Four of these contacts share the 220.5 A plus output of a plug-in power supply, 55 A each, so 400,000 are needed a year. Each passes from a circuit board through a plastic housing into a midplane socket. Let x = 0 be the case's end, with the socket on the minus side, and z = 0 the board's top. The housing's floor lies from x -3 to -1, with a slot 1.16 mm wide from z 2.3 to 12.7. The tip must stand at x -12.5, because the mating order depends on it. Behind the floor the housing is open to x 12 and z 13.3. The board is 2 mm thick and has plated slots, 3.6 x 1.6 mm, at x 1.9, 6 and 10.1. Mating pushes the contact back toward the board, and it must enter the socket's springs without scraping them.

Copper, 1.2 mm thick, is a light press fit in the 1.16 mm slot. At 10 mm height the section is 12 mm², so 55 A makes 4.6 A/mm². The blade is blanked, coined, tumbled and silver plated, since silver keeps the sliding contact's resistance low.

Both corners of the tip are cut back by 1 mm, and both faces are bevelled at 15 degrees down to an edge of 0.4 mm, to part the socket's springs gently.

A shoulder below the blade stops against the back of the housing's floor and sets the tip's position. Barbs above and below bite 0.1 mm into the plastic and hold the blade until it is soldered. After that, three tails of 2.6 mm take the mating force into the board. They stand 1.5 mm out below it for the solder. They run at 5.9 A/mm², but only through the board's thickness.

CAD program (FreeCAD, mm):

```python
"""Power blade, drawn lying flat: x is the brief's x, y is the brief's z (0 at the board's top), and z runs through the thickness."""

from math import radians, tan
import FreeCAD as App
import Part
from FreeCAD import Vector

BOARD_T = 2
MODULE_H = 14.5
BLADE_T = 1.2
BLADE_Z = (2.5, 12.5)
BLADE_BARB = 0.3
POWER_TIP = -12.5
BLADE_EDGE, BLADE_BEVEL, MODULE_FLOOR = 0.4, 15, (-3, -1)  # the blade stands 9.5 out of the floor
TAILS, TAIL_W, LEAD_OUT = (1.9, 6, 10.1), 2.6, 1.5


def about(middle, width):
    return middle - width / 2, middle + width / 2


def prism(points, direction):
    return Part.Face(Part.makePolygon(points + points[:1])).extrude(direction)


tip = POWER_TIP

(low, high), (floor, stop), end = BLADE_Z, MODULE_FLOOR, TAILS[-1] + TAIL_W / 2
barbs = [[(floor, z), (stop - 0.8, z + way * BLADE_BARB), (stop - 0.7, z)] for z, way in ((low, -1), (high, 1))]  # they bite into the housing's floor
tail_h = BOARD_T + LEAD_OUT

tails = [
    Part.makeBox(TAIL_W, tail_h, BLADE_T, Vector(x - TAIL_W / 2, -tail_h, 0))
    for x in TAILS
]
outline = [
    (tip, low + 1), (tip + 1, low), *barbs[0], (stop, low), (stop, 0), (end, 0),
    (end, high), *barbs[1][::-1], (tip + 1, high), (tip, high - 1),
]
blade = prism([Vector(x, y, 0) for x, y in outline], Vector(0, 0, BLADE_T)).multiFuse(tails)

for z, face in zip(about(BLADE_T / 2, BLADE_EDGE), (0, BLADE_T)):
    bevel = prism(
        [
            Vector(tip, 0, z),
            Vector(tip + abs(face - z) / tan(radians(BLADE_BEVEL)), 0, face),
            Vector(tip, 0, face),
        ],
        Vector(0, MODULE_H, 0),
    )
    blade = blade.cut(bevel)

result = blade.removeSplitter()
Part.show(result)
```
